Each suspension damper of a tracked robot hangs by a ball eye on a bolt between two steel plates. One of these parts fills the gap on each side of the eye.

- From the eye's centre: the ball's flat end face, about 20 mm across, is at 12.7 mm; the plate's inner face is at 60 mm.
- The M16 bolt passes through both plates, in 16.3 mm holes, and through the ball.
- The tightened bolt clamps the whole stack with 65 kN.
- The eye's housing is 28 mm in diameter and reaches 12.5 mm from the centre. It must be free to swing a few degrees about the bolt.
- The damper's head, 40 mm across, and its spring collar, 82 mm across, swing with the housing. Their flat top lies 15 mm below the eye's centre and reaches under the parts on both sides.
- The plates are 6 mm S355.
- Mud and water reach the part.
- 480 a year.

Everything here follows from 65 kN on a small ball. The spacer is a turned sleeve, 47.3 mm long, with a 16.5 mm bore for the bolt.

At the ball its face is only 20 mm across. That ring has 100 mm², so the clamp presses on it with about 650 MPa, and plain structural steel would yield. I therefore use 42CrMo4, hardened to 38 HRC after turning, and blackened.

At the plate the pressure has to come down, so the body is 28 mm in diameter. With its edge chamfer it bears on about 359 mm², which gives 181 MPa on the plate, and S355 bears that.

A 45 degree cone, 4 mm long, joins the two diameters. It leaves about 4 mm beside the housing's rim, so the housing swings without rubbing there.

A thicker body would spare the plate more, but there is no room for it: at 30 mm its radius of 15 mm leaves no gap to the damper's head and spring collar, and they rub on it as the damper swings. The 28 mm body leaves 1 mm, or 0.75 mm if the sleeve sits low on the bolt.

CAD program (FreeCAD, mm):

```python
"""Damper spacer."""

import FreeCAD as App
import Part
from FreeCAD import Vector

EYE_BORE = 16
EYE_W = 25
SPACER_D = 28  # passes 1 above the damper's head and spring collar, whose top lies 15 below the eye's centre
KEEL_X = 60
RUNNING_PLAY = 0.2


def half_section(*profile):
    """Half the section of a turned piece, from corners (diameter, z) or (diameter, z, chamfer)."""
    points, outline = [Vector(c[0] / 2, 0, c[1]) for c in profile], []
    for k, (corner, p) in enumerate(zip(profile, points)):
        beside = points[k - 1], points[(k + 1) % len(points)]
        outline += [p + (q - p).normalize() * corner[2] for q in beside] if len(corner) > 2 else [p]
    return Part.Face(Part.makePolygon(outline + outline[:1]))


eye, bore = EYE_W / 2 + RUNNING_PLAY, EYE_BORE + 0.5
# hardened: the bolt clamps two of them on the ball of the damper's eye with 650 MPa; the ball, 0.2 proud each side, is left out
section = half_section((bore, eye), (SPACER_D - 8, eye), (SPACER_D, eye + 4), (SPACER_D, KEEL_X, 0.5), (bore, KEEL_X))
spacer = section.revolve(Vector(0, 0, 0), Vector(0, 0, 1), 360)

result = spacer
Part.show(result)
```
